Each pole of a 1600 A breaker has a small transformer that powers its trip electronics. Please design the fixed part of its magnetic circuit.

Datum: the rear face and centre line of the copper bar it surrounds, which is 100 mm wide and 16 mm thick. A straight laminated limb, 120 × 7 mm and 8 mm high, closes the circuit in front, its inner face 34.5 mm ahead of the datum. That limb is wound separately with 3,400 turns and must induce about 40 V at 50 Hz.

Everything is cast in epoxy inside a body 125 mm wide, whose back is 12.3 mm behind the datum. Leave at least 2 mm of epoxy outside the core and 2.5 mm between core and bar. Annual need: 6,000.

The limb has to be wound before the circuit closes, so the remaining part is a U that is pushed onto the wound limb.

It keeps the limb's section, 7 × 8 mm, all the way round. At 40 V the flux density is 40 / (4.44 × 50 × 3,400 × 56 × 10⁻⁶) = 0.95 T, well short of saturation in M400-50A.

The U is 120 mm wide to match the limb. Its inside width of 106 mm leaves 3 mm on each side of the bar, and the back leg also stands 3 mm behind it. Outside, 2.5 mm of epoxy remains at the sides and 2.3 mm at the back. The legs end square, to butt on the limb with little gap.

Sixteen laminations of 0.5 mm are stamped and interlocked in the die. At 6,000 cores a year the tool pays, and the stack needs no rivets or welds that would short the sheets.

CAD program (build123d, mm):

```python
"""CT core. A U of laminations, which the wound limb closes.

y runs forward, and the bar's rear face is at y = 14; x = 0 is the bar's centre line, z = 0 the mid-height of the epoxy body.
"""

from build123d import *

CORE_W = 120
CORE_DEPTHS = (4, 55.5)
CORE_Z = -4
LIMB = 7
STACK = 8
CUT = Mode.SUBTRACT


def outline(corners):
    """A face through corners (x, y) or (x, y, radius)."""
    with BuildSketch() as sketch:
        Polygon(*[c[:2] for c in corners], align=None)
        for x, y, r in (c for c in corners if len(c) == 3):
            fillet(sketch.vertices().sort_by_distance((x, y, 0))[0], r)
    return sketch.sketch


def plate(corners, t, holes=()):
    with BuildPart() as part:
        with BuildSketch():
            add(outline(corners))
            for at, d in holes:
                with Locations(at):
                    Circle(d / 2, mode=CUT)
        extrude(amount=t, dir=(0, 0, 1))
    return part.part


x, back, end = CORE_W / 2, CORE_DEPTHS[0], CORE_DEPTHS[1] - LIMB
half = [(x, back, 3), (x, end), (x - LIMB, end), (x - LIMB, back + LIMB, 1)]

result = Pos(0, 0, CORE_Z - STACK / 2) * plate(half + [(-c[0], *c[1:]) for c in half[::-1]], STACK)
```
